A punching station's bed has three parallel girders, and only the outer two stand on the floor. This member joins an outer girder to the middle one and helps to carry it. The girders' upright webs are 12 mm thick and 925 mm apart between centres, and they run from 40 to 360 mm above the floor. A sheet pan for slugs, 780 mm wide, rests on some of these members at 220 mm above the floor; it has a 6.6 mm hole midway between the webs. With all carriages parked together, the inner end carries about 6 kN downward, and its twin on the other side of the middle web carries the same. The bed is indoors, and 72 are needed a year.

The webs leave 925 − 12 = 913 mm between their faces, so that is the length, cut square and welded at both ends. Two of these in line act as one beam across 1,850 mm with 12 kN in the middle. If the outer ends only rest, the moment is 12,000 x 1,850 / 4 = 5.6 kN·m.

I choose S355 box tube, 120 x 120 x 6. Its section modulus is about 94,000 mm³, so the stress at the middle web is some 59 MPa. A closed tube also resists twist between the girders, which a flat bar or channel would do poorly.

Its centre goes 160 mm above the floor, which puts the top face at the pan's 220. One M6 thread through the top wall, at mid-length, takes the pan's screw. The thread is made through a jig after welding. Until then the tube would have no opening, and the heated air would blow through the last of the weld. So a 6 mm vent goes through one side wall at mid-length and half height, where the load's bending hardly stresses the wall, and is drilled before welding. Otherwise the piece is a saw cut and paint.

CAD program (build123d, mm):

```python
"""Cross tube, along Y with Z up. The origin is in its middle, 160 mm above the floor."""

import math
from build123d import *

GIRDER_Y = 925
WEB_T = 12
CROSS = 120
CROSS_WALL = 6
CROSS_L = GIRDER_Y - WEB_T
X, Z = Vector(1, 0, 0), Vector(0, 0, 1)
CUT = Mode.SUBTRACT
COARSE = {4: 0.7, 5: 0.8, 6: 1, 8: 1.25, 10: 1.5, 12: 1.75, 14: 2, 20: 2.5}
POINT = 118  # of the drills


def tan(degrees):
    return math.tan(math.radians(degrees))


HOLES = []  # the hole table of the piece last built
SAWN = []  # and its line in the cutting list
ON_END = (Align.CENTER, Align.CENTER, Align.MIN)


def both(half):
    return -half, half


def facing(point, way):
    return Plane(origin=point, z_dir=way).location


def rod(d, points, way, length, mode=Mode.ADD):
    with Locations(*[facing(p, way) for p in points]):
        Cylinder(d / 2, length, align=ON_END, mode=mode)


def bar(section, axis, extent, start=(0, 0), end=(0, 0), centre=(0, 0, 0)):
    """A length of stock; start and end are each cut's mitre and bevel."""
    plane = Plane(Location(centre) * {"X": Plane.YZ, "Y": Plane.ZX, "Z": Plane.XY}[axis].location)
    with BuildSketch() as sketch:
        if section["type"] == "round":
            Circle(section["d"] / 2)
        elif section["type"] == "tube":
            Circle(section["d"] / 2)
            Circle(section["d"] / 2 - section["wall"], mode=CUT)
        elif section["type"] == "rect":
            Rectangle(section["w"], section["h"])
        else:
            RectangleRounded(section["w"], section["h"], section["r"])
            RectangleRounded(section["w"] - 2 * section["wall"], section["h"] - 2 * section["wall"], section["r"] - section["wall"], mode=CUT)
    spare = 200
    extrude(sketch.sketch.moved(plane.offset(extent[0] - spare).location), amount=extent[1] - extent[0] + 2 * spare)
    for at, (mitre, bevel), keep in ((extent[0], start, Keep.TOP), (extent[1], end, Keep.BOTTOM)):
        split(bisect_by=Plane(plane.offset(at).origin, z_dir=plane.z_dir - plane.x_dir * tan(mitre) - plane.y_dir * tan(bevel)), keep=keep)
    SAWN.append(dict(axis=axis, centre=centre, section=section, extent=extent, start=start, end=end))


def hollow(w, h, wall):
    return dict(type="box", w=w, h=h, wall=wall, r=2 * wall)


def drill(d, points, way, depth, blind=False, kind="drill", **more):
    """Holes from points on the surface; a blind one ends in the drill's point."""
    rod(d, points, way, depth, CUT)
    if blind:
        with Locations(*[facing(Vector(p) + way * depth, way) for p in points]):
            Cone(d / 2, 0, d / 2 / tan(POINT / 2), align=ON_END, mode=CUT)
    HOLES.extend(dict(kind=kind, d=d, at=tuple(p), way=tuple(way), depth=depth, blind=blind, **more) for p in points)


def tap(size, points, way, depth, blind=False, pitch=None):
    pitch = pitch or COARSE[size]
    drill(round(size - pitch + 0.01, 1), points, way, depth + 3 * pitch * blind, blind, "tap", size=size, pitch=pitch, thread=depth)
    rod(size, points, way, depth, CUT)


with BuildPart() as tube:
    bar(hollow(CROSS, CROSS, CROSS_WALL), "Y", both(CROSS_L / 2))
    tap(6, [(0, 0, CROSS / 2)], -Z, CROSS_WALL)
    drill(6, [(CROSS / 2, 0, 0)], -X, CROSS_WALL)  # vent, drilled before welding

result = tube.part
```
